This part holds the outer bearing of a strip feeder's drive roll behind the feeder's back plate. The shaft's other bearing is in a separate cheek, and the two must line up each time the feeder is rebuilt.

- Datum: the shaft's axis, along x; y points backward, z up.
- Bearing 6002, 32 mm outside and 9 mm wide, from x = 26 to 35. It goes in from the roll's side. The shaft's M6 end screw with a 17 mm washer must be reached from the other side.
- Back plate: rear face at y = -9, 12 mm thick. Its window spans z = -26 to 26 and ends at x = 45. A liner covers the front of the window from y = -21.
- The plate has M6 threads at x = 34, z = ±35, and 4 mm dowels at x = 32, z = ±45, standing 8 mm out.
- Load: 1.0 kN backward, off the plate, and 0.5 kN along z.
- 60 a year.

The bearing's axis lies only 9 mm behind the plate, so a 32 mm bearing has to reach into the window. I mill the block from S235 bar, 16 mm wide, with a nose 43 mm high that enters the window and stops 0.3 mm short of the liner.

The seat is bored 9 mm deep from the roll's side in the first set-up. Behind it a 25 mm hole leaves a shoulder for the outer ring and lets the end screw and its washer through. The thinnest wall, in front, is 4.7 mm.

Two ears 12 mm thick lie on the plate. The load pulls the block off, so each M6 screw takes about 0.5 kN at 10.5 mm from the body. That bends the ear with 5.3 N m: 5,300 / 384 = 14 MPa. The dowel holes, 90 mm apart and reamed for a slip fit, bring the axis back to the same place after a rebuild.

CAD program (CadQuery, mm):

```python
"""Bearing block."""

import cadquery as cq


def grid(across, along):
    return [(a, b) for a in across for b in along]


def both(size, middle=0):
    return middle - size, middle + size


CLEAR = {3: 3.4, 4: 4.5, 5: 5.5, 6: 6.6, 8: 9, 10: 11, 12: 13.5, 16: 17.5}
BEARING = {"623": (3, 10, 4), "6001": (12, 28, 8), "6002": (15, 32, 9), "6004": (20, 42, 12), "7001": (12, 28, 8), "7201": (12, 32, 10)}
DOWEL_D = 4
SLIP = 0.02
LEAD_IN = 0.5
ROLL_D = 50
WINDOW_Z = 26
OUTER_BEARING_X = (26, 42)
STRIP_Y = -ROLL_D / 2
LINER_T = 4
BACK_Y = STRIP_Y + LINER_T
BACK_T = 12
REAR_FACE = BACK_Y + BACK_T
BLOCK_SCREWS, BLOCK_DOWELS = grid([sum(OUTER_BEARING_X) / 2], both(35)), grid([32], both(45))

nose, ear = WINDOW_Z - 4.5, BLOCK_DOWELS[1][1] + 6

housing = (
    cq.Workplane("YZ", origin=(OUTER_BEARING_X[0], 0, 0))
    .polyline([
        (BACK_Y + 0.3, -nose), (REAR_FACE, -nose), (REAR_FACE, -ear), (REAR_FACE + 12, -ear),
        (REAR_FACE + 12, -nose - 3), (22, -nose - 3), (22, nose + 3), (REAR_FACE + 12, nose + 3),
        (REAR_FACE + 12, ear), (REAR_FACE, ear), (REAR_FACE, nose), (BACK_Y + 0.3, nose),
    ])
    .close()
    .extrude(OUTER_BEARING_X[1] - OUTER_BEARING_X[0])
)

# Inner corners at the ears, then the rounded front
housing = (
    housing.edges("|X")
    .filter(lambda e: REAR_FACE - 1 < e.Center().y < REAR_FACE + 13 and abs(e.Center().z) < nose + 4)
    .fillet(3.5)
)
housing = housing.edges("|X and >Y").fillet(8)

# Bearing seat with its lead-in, and the bore behind it
housing = (
    housing.copyWorkplane(cq.Workplane("ZY", origin=(OUTER_BEARING_X[0], 0, 0)))
    .pushPoints([(0, 0)])
    .cboreHole(25, BEARING["6002"][1], BEARING["6002"][2])
)
housing = housing.faces("<X").edges(cq.selectors.RadiusNthSelector(-1)).chamfer(LEAD_IN)

# Screw and dowel holes through the ears
rear = cq.Workplane("XZ", origin=(0, REAR_FACE, 0))
housing = housing.copyWorkplane(rear).pushPoints(BLOCK_SCREWS).hole(CLEAR[6], 12)
housing = housing.copyWorkplane(rear).pushPoints(BLOCK_DOWELS).hole(DOWEL_D + SLIP, 12)

result = housing
```
